This part carries a gear rack along the side of a robot's steel traverse beam. Through the rack, a pinion drives a 101 kg carriage.

- Beam: S235 box section with a flat side; its upper corner is rounded to 12 mm. The rack's underside must lie in the plane of the beam's ground rail seats, 0.5 mm below the tube's original top.
- Rack: 1,998 mm long, 24 mm high and 24 mm deep, with its back in line with the beam's side. Its tooth roots lie 19.5 mm from that side.
- Sixteen M6 screws come down through the rack, 9 mm from the beam's side, the first 62.4 mm from its end and then every 124.9 mm. They reach 8 mm below it.
- The pinion's tips pass 20 mm from the beam's side, and its lower end runs 1.4 mm above the rack's underside.
- Load: 1,660 N along the rack and 600 N toward the beam, reversing every cycle.
- Yearly need: 300.

A 2 m rack needs a straight, continuous shelf that can be ground level with the rail seats. Flat steel bar, sawn to 2,000 mm and welded to the beam, gives that with little work. S235 welds to the beam without trouble.

The bar is 19.05 mm wide. It supports the rack almost to its tooth roots at 19.5 mm, yet doesn't reach under the pinion, which runs only 1.4 mm higher. Its height is 31.25 mm once ground. The beam's rounded corner takes the upper 11.5 mm of that, which leaves about 20 mm of flat contact for the welds.

The sixteen M6 threads are blind and 14 mm deep, so the screws' 8 mm can't reach the bottom. They are tapped with the bar on the beam, because welding would shift holes made earlier.

The model, in FreeCAD:

```python
"""Rack seat."""

import math
import FreeCAD as App
import Part
from FreeCAD import Vector

PLATE_19 = 19.05
BAR_32 = 31.75
GRIND_STOCK = 0.5
PITCH = {3: 0.5, 4: 0.7, 5: 0.8, 6: 1, 8: 1.25, 10: 1.5, 12: 1.75, 16: 2}
TAP_DRILL = {3: 2.5, 4: 3.3, 5: 4.2, 6: 5, 8: 6.8, 10: 8.5, 12: 10.2, 16: 14}
Z_MODULE = 2
Z_RACK_TEETH = 318
Z_RACK_HOLE = 9
Z_RACK_L = Z_RACK_TEETH * math.pi * Z_MODULE
Z_RACK_SCREWS = [Z_RACK_L * (k + 0.5) / 16 for k in range(16)]
SEAT_H, SEAT_L = BAR_32 - GRIND_STOCK, 2000  # it is ground with the rail seats


def tap_blind(d, depth):
    core = TAP_DRILL[d]
    floor = depth + 2.5 * PITCH[d]
    tip = 0.3 * core
    thread = Part.makeCylinder(d / 2, depth, Vector(0, 0, -depth))
    drill = Part.makeCylinder(core / 2, floor - depth, Vector(0, 0, -floor))
    point = Part.makeCone(0, core / 2, tip, Vector(0, 0, -floor - tip))
    return thread.multiFuse([drill, point])


SEAT_SCREWS = [(x, Z_RACK_HOLE) for x in Z_RACK_SCREWS]

seat = Part.makeBox(SEAT_L, PLATE_19, SEAT_H, Vector(0, 0, -SEAT_H))
hole = tap_blind(6, 14)
seat = seat.cut([hole.translated(Vector(x, y, 0)) for x, y in SEAT_SCREWS])

result = seat
Part.show(result)
```
